Front closure of an oil cylinder, through which the piston rod passes. Heights are from the cylinder's end face, outward.

- Cylinder: 60 mm bore; six M6 threads, 16 deep, on a 71 circle. The end face is 84 mm wide. The piston leaves at least 50 mm of bore free.
- Rod: 32 mm, moving up to 0.4 m/s.
- To be held inside: a guide band 1.5 x 9.5, a rod seal 32 x 40 x 6 and a wiper 32 x 40 x 4.5. An O-ring of 3 mm cord seals the bore.
- A bellows cuff grips a neck 44 across and 8 long.
- Oil pressure 185 bar in service; a disc bursts at 280.
- Dusty hall; 60 a year.

Pressure tries to blow this part out: (60² − 32²) × π/4 × 18.5 = 37 kN, or 6.2 kN on each M6 screw, and 9.4 kN at 280 bar. The screws must be of class 10.9 or better.

I turn it from ductile iron, which cuts clean grooves. Spigot, bore and grooves are made in one chucking, so rod and cylinder share an axis.

- The spigot is 28 long. The band lies deepest, where the oil wets it, then the seal; the wiper sits outermost.
- The bore is 32.5, so the iron doesn't touch the rod.
- The O-ring's groove lies over the outer end of the band's, with 10 mm of iron between their floors.
- The flange is 84 across and 12 thick. Screw heads are sunk 6 mm, which leaves 6 under them and clears the bellows.
- The neck is 44 across and 8 long for the cuff.

It is blackened.

The part in build123d (millimetres):

```python
"""Gland."""

import math
from functools import cache
from typing import NamedTuple
from build123d import *

class Holes(NamedTuple):
    """Like holes in one face, whose normal points out of the metal. kind: "clear", "blind", "reamed", "tap" or "tap through"."""
    face: Plane
    spots: list
    d: float
    depth: float
    kind: str = "clear"
    sink: tuple = (0, 0)  # counterbore: diameter, depth
    drilled: float = 0  # the drill's depth, if it isn't the usual one
    fine: float = 0  # the thread's pitch, if it isn't the coarse one

    @property
    def pitch(self):
        return self.fine or PITCH.get(self.d, 0)


def ring_of(radius, count, first=0.0):
    return [(radius * math.cos(a), radius * math.sin(a)) for a in (math.radians(first + 360 * k / count) for k in range(count))]


def facing(way, x=0.0, y=0.0, z=0.0):
    """The plane through a point that looks that way. Right is -y."""
    normal, across = {"up": ((0, 0, 1), (1, 0, 0)), "down": ((0, 0, -1), (1, 0, 0)), "right": ((0, -1, 0), (1, 0, 0)), "left": ((0, 1, 0), (1, 0, 0)),
                      "front": ((1, 0, 0), (0, 1, 0)), "rear": ((-1, 0, 0), (0, -1, 0))}[way]
    return Plane((x, y, z), across, normal)


PITCH = {3: 0.5, 4: 0.7, 5: 0.8, 6: 1, 8: 1.25, 10: 1.5, 12: 1.75, 16: 2, 20: 2.5, 24: 3}
CLEAR = {3: 3.4, 4: 4.5, 5: 5.5, 6: 6.6, 8: 9, 10: 11, 12: 13.5, 16: 17.5, 20: 22, 24: 26}
DRILL_POINT = 118
LEAD_IN = 1
CORD_WIDTH, CORD_DEPTH = 3.9, 2.5  # its groove squeezes it by a sixth
CYLINDER = (60, 76, 72, 385)  # bore, outside, from, to
GLAND = (28, 12, 84, 35.5)  # spigot length, flange thickness, flange diameter, screw circle radius
ROD_D = 32
GUIDE_BAND, GUIDE_GAP = (1.5, 9.7), 0.25  # thickness and groove width; what it leaves between the metal faces
ROD_BAND, ROD_SEAL, WIPER = -25, (20, -10, 6.3), (20, 10, 5)  # in the gland: ISO 5597 and ISO 6195 grooves
BELLOWS, GLAND_NECK_R = (36, 19.5, 10, 8), 22  # crest and root radius, folds, length of the cuffs; it stretches to 350


def outline(points):
    """The face within corners (x, y) or (x, y, radius)."""
    corners, path = [Vector(p[0], p[1]) for p in points], []
    for k, p in enumerate(points):
        here = corners[k]
        back, on = (corners[k - 1] - here).normalized(), (corners[(k + 1) % len(points)] - here).normalized()
        if len(p) > 2 and p[2]:
            half = math.acos(back.dot(on)) / 2
            path.append((here + back * (p[2] / math.tan(half)), here + (back + on).normalized() * (p[2] / math.sin(half) - p[2]), here + on * (p[2] / math.tan(half))))
        else:
            path.append((here,))
    edges = []
    for before, turn in zip([path[-1], *path], path):
        if (before[-1] - turn[0]).length > 1e-6:
            edges.append(Edge.make_line(before[-1], turn[0]))
        if len(turn) > 1:
            edges.append(Edge.make_three_point_arc(*turn))
    face = Face(Wire(edges))
    return face if face.normal_at().Z > 0 else -face


def turned(profile, on=Plane.XY):
    """Corners (radius, height) revolved about a plane's normal."""
    return Solid.revolve(on * (Plane.XZ * outline(profile)), 360, Axis(on.origin, on.z_dir))


def rod(radius, z0, z1, on=Plane.XY, bore=0):
    return turned([(bore, z0), (radius, z0), (radius, z1), (bore, z1)], on)


def seat(steps, on, lead=LEAD_IN):
    """The room of a stepped bore, (radius, depth) from the mouth inward, with its lead-in."""
    profile, top = [(0, 0), (steps[0][0] + lead, 0)], -lead
    for radius, depth in steps:
        profile, top = profile + [(radius, top), (radius, -depth)], -depth
    return turned([*dict.fromkeys(profile), (0, top)], on)


def drill_depth(holes):
    """How far the drill's full diameter goes."""
    return holes.drilled or holes.depth + {"tap": 2.5 * holes.pitch, "reamed": 1}.get(holes.kind, 0)


def drill(*groups):
    """Cuts groups of holes in the part that is being built."""
    for g in groups:
        core = {"tap": g.d - g.pitch, "reamed": g.d - 0.3}.get(g.kind, g.d) / 2
        mouth = [(0, 6), (g.sink[0] / 2, 6), (g.sink[0] / 2, -g.sink[1]), (g.d / 2, -g.sink[1])] if g.sink[0] else [(0, 1), (g.d / 2, 1)]
        point = core / math.tan(math.radians(DRILL_POINT / 2)) * (g.kind in ("tap", "blind", "reamed"))
        tool = turned(list(dict.fromkeys([*mouth, (g.d / 2, -g.depth), (core, -g.depth), (core, -drill_depth(g)), (0, -drill_depth(g) - point)])))
        with Locations(g.face), Locations(*g.spots):
            add(tool, mode=Mode.SUBTRACT)


def cut(*solids):
    for solid in solids:
        add(solid, mode=Mode.SUBTRACT)


def cord_groove(radius, z):
    """The groove of an O-ring in a spigot."""
    return rod(radius + 1, z - CORD_WIDTH / 2, z + CORD_WIDTH / 2, bore=radius - CORD_DEPTH)


def solid_round(profile, bore=0, on=Plane.XY):
    return turned([(bore, profile[0][1]), *profile, (bore, profile[-1][1])], on)


GLAND_SPOTS = ring_of(GLAND[3], 6, 30)
GLAND_PROFILE = [(CYLINDER[0] / 2 - 1, -GLAND[0]), (CYLINDER[0] / 2 - 0.03, 2 - GLAND[0]), (CYLINDER[0] / 2 - 0.03, 0), (GLAND[2] / 2, 0), (GLAND[2] / 2, GLAND[1] - 1), (GLAND[2] / 2 - 1, GLAND[1]),
                 (GLAND_NECK_R, GLAND[1]), (GLAND_NECK_R, GLAND[1] + BELLOWS[3] - 1), (GLAND_NECK_R - 1, GLAND[1] + BELLOWS[3])]
GLAND_HOLES = Holes(facing("up", z=GLAND[1]), GLAND_SPOTS, CLEAR[6], GLAND[1], sink=(10.5, 6))
GLAND_CORD = -16
GLAND_GROOVES = [(ROD_D / 2 + GUIDE_BAND[0], ROD_BAND, GUIDE_BAND[1]), ROD_SEAL, WIPER]


@cache
def make_gland():
    with BuildPart() as part:
        add(solid_round(GLAND_PROFILE))
        cut(seat([(ROD_D / 2 + GUIDE_GAP, 50)], facing("down", z=-GLAND[0])), cord_groove(CYLINDER[0] / 2, GLAND_CORD))
        cut(*(rod(floor, z, z + width) for floor, z, width in GLAND_GROOVES))
        drill(GLAND_HOLES)
    return part.part


result = make_gland()
```
